A small belt conveyor needs the fixed axle for its idler roller. The belt is tensioned by moving this axle.

Datum is the conveyor's centreline. The side rails' inner faces lie at ±100 mm and the rails are 20 mm thick. Each has a horizontal slot, 12 mm high, that lets the axle travel 8 mm either way. An M5 jack screw lies along the middle of each rail, at ±110 mm, and has to pull the axle along the slot. The roller is 196 mm long with an 18 mm bore. A 6801 bearing, 12 x 21 x 5 mm, sits flush in each of its ends, and the axle must keep the two apart.

Belt tension puts 250 N on the roller in all. The axle itself doesn't turn. Indoor use, occasional wiping with a damp cloth. Quantity: 40 a year.

The 18 mm roller bore leaves room for a 14 mm bar, and 14 mm gives each 12 mm bearing a 1 mm shoulder. So I start from bright 304 bar and turn only the ends. Stainless needs no plating, which would upset the bearing seats.

The shoulders stand at ±93 mm, where the inner rings of the flush bearings begin. The journals are 12.004 mm, a light press fit, and end 1 mm beyond the roller. From there the axle drops to 11.9 mm, so that the bearings pass freely and the ends slide in the 12 mm slots. It is 240 mm long, flush with the rails' outer faces.

An M5 thread crosses the axle at ±110 mm for each jack screw, so turning the screw draws that end along. Each bearing carries 125 N at 14.5 mm from its screw: 1.8 N·m, or 11 MPa in a 12 mm section.

The part in build123d (millimetres):

```python
"""Idler axle."""

from dataclasses import dataclass
from build123d import *

DOWN = (Align.CENTER, Align.CENTER, Align.MAX)
X = Vector(1, 0, 0)
PITCH = {2: 0.4, 2.5: 0.45, 3: 0.5, 4: 0.7, 5: 0.8, 6: 1, 8: 1.25, 12: 1.75}
TAP_DRILL = {2: 1.6, 2.5: 2.05, 3: 2.5, 4: 3.3, 5: 4.2, 6: 5, 8: 6.8, 12: 10.2}
EDGE = 0.3
JOURNAL = 0.004
ROLLER_L = 196
AXLE_D = 12
RAIL = (1020, 20, 40)
RAIL_GAP = 200
ROLLER_BALL = ("6801", 12, 21, 5)


@dataclass(frozen=True)
class Holes:
    """Like holes, entered at the points and drilled along way; d is the thread's or the reamer's size."""
    points: tuple
    way: Vector
    d: float
    depth: float
    kind: str = "drill"  # drill, flat, tap or ream
    through: bool = True
    sink: float = 0  # diameter of a 90 degree countersink
    pitch: float = 0

    lead = property(lambda h: h.pitch or PITCH[h.d])
    core = property(lambda h: h.d if h.kind in ("drill", "flat") else round(h.d - 0.15, 1) if h.kind == "ream" else h.d - h.pitch if h.pitch else TAP_DRILL[h.d])
    run_out = property(lambda h: 0 if h.through or h.kind in ("drill", "flat") else 0.8 if h.kind == "ream" else round(1.5 * h.lead + 0.2, 1))


def drill(*sets):
    """Cuts the holes in the part that is being built."""
    for h in sets:
        with Locations(*[Plane(p, z_dir=-h.way) for p in h.points]):
            Cylinder(h.d / 2, h.depth, align=DOWN, mode=Mode.SUBTRACT)
            if h.run_out:
                Cylinder(h.core / 2, h.depth + h.run_out, align=DOWN, mode=Mode.SUBTRACT)
            if h.sink:
                Cone(h.d / 2, h.sink / 2, (h.sink - h.d) / 2, align=DOWN, mode=Mode.SUBTRACT)


def section(points, edge=EDGE):
    """The half section of a round piece from (radius, z) points, anticlockwise. Square outer edges are broken; a third number is a chamfer, or a radius if negative."""
    corners = []
    for before, here, after in zip(points[-1:] + points[:-1], points, points[1:] + points[:1]):
        p = Vector(*here[:2])
        a, b = Vector(*before[:2]) - p, Vector(*after[:2]) - p
        square = abs(a.dot(b)) < 1e-6 and b.cross(a).Z > 0 and p.X > 0 and min(a.length, b.length) > 2.2 * edge
        size = here[2] if len(here) > 2 else edge * square
        corners += [(p + a.normalized() * size, 0), (p + b.normalized() * size, 0)] if size > 0 else [(p, -size)]
    with BuildSketch(Plane.XZ) as half:
        Polygon(*[(p.X, p.Y) for p, _ in corners], align=None)
        for p, radius in corners:
            if radius:
                fillet(half.vertices().sort_by_distance(p)[0], radius)
    return half.sketch


RAIL_Y = (RAIL_GAP + RAIL[1]) / 2
SHOULDER_D = AXLE_D + 2


def idler_axle_outline():
    end, half, inner = RAIL_GAP / 2 + RAIL[1], ROLLER_L / 2, ROLLER_L / 2 - ROLLER_BALL[3]
    side = [(SHOULDER_D / 2, inner), ((AXLE_D + JOURNAL) / 2, inner), ((AXLE_D + JOURNAL) / 2, half + 1), (AXLE_D / 2 - 0.05, half + 1.5), (AXLE_D / 2 - 0.05, end), (0, end)]
    return [(r, -z) for r, z in side[::-1]] + side


def idler_axle_holes():
    return [Holes(tuple(Vector(-AXLE_D / 2, 0, side * RAIL_Y) for side in (-1, 1)), X, 5, AXLE_D, "tap")]


with BuildPart() as axle:
    revolve(section(idler_axle_outline()), Axis.Z)
    drill(*idler_axle_holes())

result = axle.part
```
